- Final gear of a heavy vehicle's wheel drive; it turns with the hub.
- It meshes with a pinion of 57 teeth, module 5, pressure angle 20°, 35 wide, at a centre distance of 292.5.
- It sits on a ground hub seat of Ø210.09, 35 long, against a flange of Ø292.
- Wheel torque: 2.5 kNm continuous, 6.3 kNm at peak, in both directions.
- A fixed plate stands 5 mm from the gear's free face.
- It runs slowly, at up to 38 rpm, in grease, inside a sheet-metal case.
- 240 a year.

Centre distance and pinion leave one answer: 2 x 292.5 / 5 − 57 = 60 teeth, with a pitch diameter of 300.

At peak, 6.3 kNm / 0.15 m puts 42 kN on the teeth. Over 35 of width, with a Lewis factor of 0.42, the root sees about 570 MPa, and 230 in continuous work. That calls for hard teeth, so the gear is hobbed from 16MnCr5 and case-hardened. The blank is a flame-cut ring, which saves the steel in the middle.

The Ø210 bore is ground after hardening. It is 0.09 smaller than the seat, so the gear is shrunk on and centred by it. Eight M12 screws on Ø240 secure it to the flange; at peak each would have to hold 6.6 kN if the shrink fit gave nothing.

Their heads sink into counterbores 13 deep in the free face, clear of the plate 5 away. Nearly 14 of steel remains between counterbore and tooth root.

The hub's flange does not yet clear the pinion. The pinion's teeth reach to 292.5 − 147.5 = 145 from the hub's axis, and end in the plane of the flange's face. The flange is drawn with a chamfer of 0.5 on its edge, so that face is flat out to 145.5, and they would rub on it. So the hub's designer is asked for a chamfer of 2 there, before any hub is made. That leaves a gap of 1 beside the tips, and the flat face, then Ø288, still backs the gear out to its tooth roots at Ø287.5. The gear itself needs no change for this.

The part in FreeCAD (millimetres):

```python
"""Wheel gear."""

import math
import FreeCAD as App
import Part
from FreeCAD import Vector


def polar(radius, degrees):
    return Vector(radius * math.cos(math.radians(degrees)), radius * math.sin(math.radians(degrees)), 0)


def bolt_circle(radius, count, start=0):
    return [polar(radius, start + 360 * k / count) for k in range(count)]


CLEAR = {3: 3.4, 4: 4.5, 5: 5.5, 6: 6.6, 8: 9, 10: 11, 12: 13.5, 16: 17.5, 20: 22}  # ISO 273 clearance holes
COUNTERBORE = {12: (20, 13), 16: (26, 17)}  # for ISO 4762 heads
TOOLING_HOLE = 9  # plates too wide for the vise are screwed to the mill through these, which are stopped with sealant afterwards
MODULE, BACKLASH = 5, 0.25
WHEEL_TEETH = 60
GEAR_W = 35
GEAR_SEAT = 210
GEAR_SCREWS = bolt_circle(120, 8, 22.5)
GEAR_TOOLING = bolt_circle(124, 4)


def toothed(teeth):
    """A spur gear of 20 degrees pressure angle, with a tooth on +x."""
    pitch = MODULE * teeth / 2
    base, tip, root = pitch * math.cos(math.radians(20)), pitch + MODULE, pitch - 1.25 * MODULE
    involute = lambda r: math.tan(math.acos(base / r)) - math.acos(base / r)
    half = lambda r: math.degrees((math.pi * MODULE / 2 - BACKLASH) / (2 * pitch) + involute(pitch) - involute(max(r, base)))
    start, edges = max(base, root + 0.48 * MODULE), []
    for k in range(teeth):
        at = lambda r, side, k=k: polar(r, 360 * k / teeth + side * half(r))
        gap = lambda r, off, side, k=k: polar(r, 360 * (k + side / 2) / teeth - side * math.degrees(off / r))  # off the middle of the next gap
        middle = start + 0.45 * (tip - start)
        edges += [
            Part.Arc(gap(root, 0.2 * MODULE, -1), gap(root + 0.18 * MODULE, 0.46 * MODULE, -1), at(start, -1)).toShape(),  # the hob's root fillet
            Part.Arc(at(start, -1), at(middle, -1), at(tip, -1)).toShape(),
            Part.LineSegment(at(tip, -1), at(tip, 1)).toShape(),
            Part.Arc(at(tip, 1), at(middle, 1), at(start, 1)).toShape(),
            Part.Arc(at(start, 1), gap(root + 0.18 * MODULE, 0.46 * MODULE, 1), gap(root, 0.2 * MODULE, 1)).toShape(),
            Part.LineSegment(gap(root, 0.2 * MODULE, 1), gap(root, 0.2 * MODULE, -1, k + 1)).toShape(),
        ]
    return Part.Face(Part.Wire(edges))


gear = toothed(WHEEL_TEETH).extrude(Vector(0, 0, GEAR_W))
holes = [Part.makeCylinder(GEAR_SEAT / 2, GEAR_W)]
for p in GEAR_SCREWS:
    holes.append(Part.makeCylinder(CLEAR[12] / 2, GEAR_W, p))
    holes.append(Part.makeCylinder(COUNTERBORE[12][0] / 2, COUNTERBORE[12][1], p))
for p in GEAR_TOOLING:
    holes.append(Part.makeCylinder(TOOLING_HOLE / 2, GEAR_W, p))

result = gear.cut(holes)
Part.show(result)
```
